Inductive sensors tell a crane's controller when an axis nears the end of its travel. In two places the target passes well away from the nearest frame beam, and the sensor needs a support that reaches it.

- Datum: the beam's flat face. The sensor's axis is parallel to that face and 330 mm from it. One support stands on its beam, the other hangs below.
- Sensor: M12 x 1 barrel, threaded over 60 mm, with one thin nut. It detects steel at up to 8 mm and is set to a 4 mm gap.
- The setting must be adjustable and stay put.
- Fixed steelwork passes 30 mm beyond the sensor's axis, on the side away from the beam.
- Shock at the end stops: about 10 m/s² along the sensor.
- 12 a year, for a dusty hall.

What matters is that the gap does not change when the crane stops hard. A flat bar shape, 40 mm wide and 12 mm thick, is welded by its end to the beam. Under 10 m/s² its own 1.3 kg bends the free end by about 0.06 mm, little against a 4 mm gap.

The thickness also makes the sensor's mounting. An M12 x 1 thread through the plate gives twelve turns, so the gap is set by screwing the barrel in or out, and the single nut locks it. A plain hole would need a second nut.

The plate ends 20 mm past the sensor's axis, with 10 mm corner radii, and so clears the steelwork by 10 mm. It is laser cut from S235. The thread is cut after welding and the piece is painted with its frame.

The part in FreeCAD (millimetres):

```python
"""Sensor mast. The origin is on the sensor's axis; the end welded to the beam's face is at y = -330."""

import FreeCAD as App
import Part
from FreeCAD import Vector

TAB_W = 40
TAB_T = 12
MAST_REACH = 330
width = TAB_W
y0 = -MAST_REACH
y1 = TAB_W / 2
thickness = TAB_T
holes = [(12, 0, 0)]
corner = 10

piece = Part.makeBox(width, y1 - y0, thickness, Vector(-width / 2, y0, 0))
if corner:
    corner_edges = [
        e for e in piece.Edges
        if e.BoundBox.ZLength > thickness / 2 and abs(e.CenterOfMass.y - y1) < 0.01
    ]
    piece = piece.makeFillet(corner, corner_edges)
for d, x, y in holes:
    piece = piece.cut(Part.makeCylinder(d / 2, thickness + 2, Vector(x, y, -1)))

result = piece
Part.show(result)
```
